When the thumb lets go, a pipette's plunger springs up until this part meets the handle. It sets the plunger's rest position.

Requirements, with heights from the top of the shaft's 7 mm head, on which the part rests:

- It sits on a 4 mm steel shaft, knurled there, and stays on it.
- It meets a flat face of the handle at +4, round a hole whose edge is 4.8 mm across.
- Rest force is 4.9 N; a tug on the button can add 40 N.
- The plunger must spin freely at any height.
- Ribs leave a 14.1 mm circle, and the part enters through an M16 × 1 thread.
- At assembly a locknut on the shaft's far end is tightened to about 0.53 N m. The shaft must be held through this part, from below.

Yearly need: 50,000.

The stop face is a round disc, 13.4 × 1.5 mm, so it turns freely between the ribs with 0.35 mm to spare and passes through the thread. It touches the handle over π/4 × (13.4² − 4.8²) = 123 mm², so even 45 N gives under 0.4 MPa.

Under the disc is a hexagon, 8 mm across flats and 2.5 mm high. A socket reaches it from below and holds the shaft while the locknut is tightened. Keeping the hexagon below the disc, and smaller, leaves the outside round where the ribs are.

The bore is 3.96 mm, a light press on the 4 mm shaft, and the knurl bites into it to carry the torque. A lead-in 0.7 mm deep starts it straight. Upward load does not rely on the press, since the shaft's head carries the part.

Moulded acetal suits the repeated landing and the spinning contact. The hexagon has 0.5° draft.

The model, in build123d:

```python
"""Stop collar. Round, so that the plunger spins freely; a socket on its hexagon holds the shaft while the locknut is tightened."""

from build123d import *

draft = 0.5
shaft_d = 4
collar_h = 4
flange_t = 1.5
collar_d = 13.4


def level(z):
    return Plane.XY.offset(z)


def outline(*points, plane=Plane.XZ):
    """A closed profile; on the XZ plane its points are (radius, height), and a third number rounds that corner."""
    with BuildSketch(plane) as sketch:
        with BuildLine():
            Polyline(*[p[:2] for p in points], close=True)
        make_face()
        for x, y, radius in [p for p in points if len(p) == 3]:
            fillet(sketch.vertices().sort_by_distance((x, y, 0))[0], radius)
    return sketch.sketch


r, foot = (shaft_d - 0.04) / 2, collar_h - flange_t
with BuildPart() as collar:
    with BuildSketch(level(foot)):
        Circle(collar_d / 2)
    extrude(amount=flange_t)
    with BuildSketch(level(foot)):
        RegularPolygon(8 / 2, 6, major_radius=False)
    extrude(amount=-foot, taper=draft)
    revolve(outline((0, 0), (r + 0.4, 0), (r, 0.7), (r, collar_h), (0, collar_h)), Axis.Z, mode=Mode.SUBTRACT)

result = collar.part
```
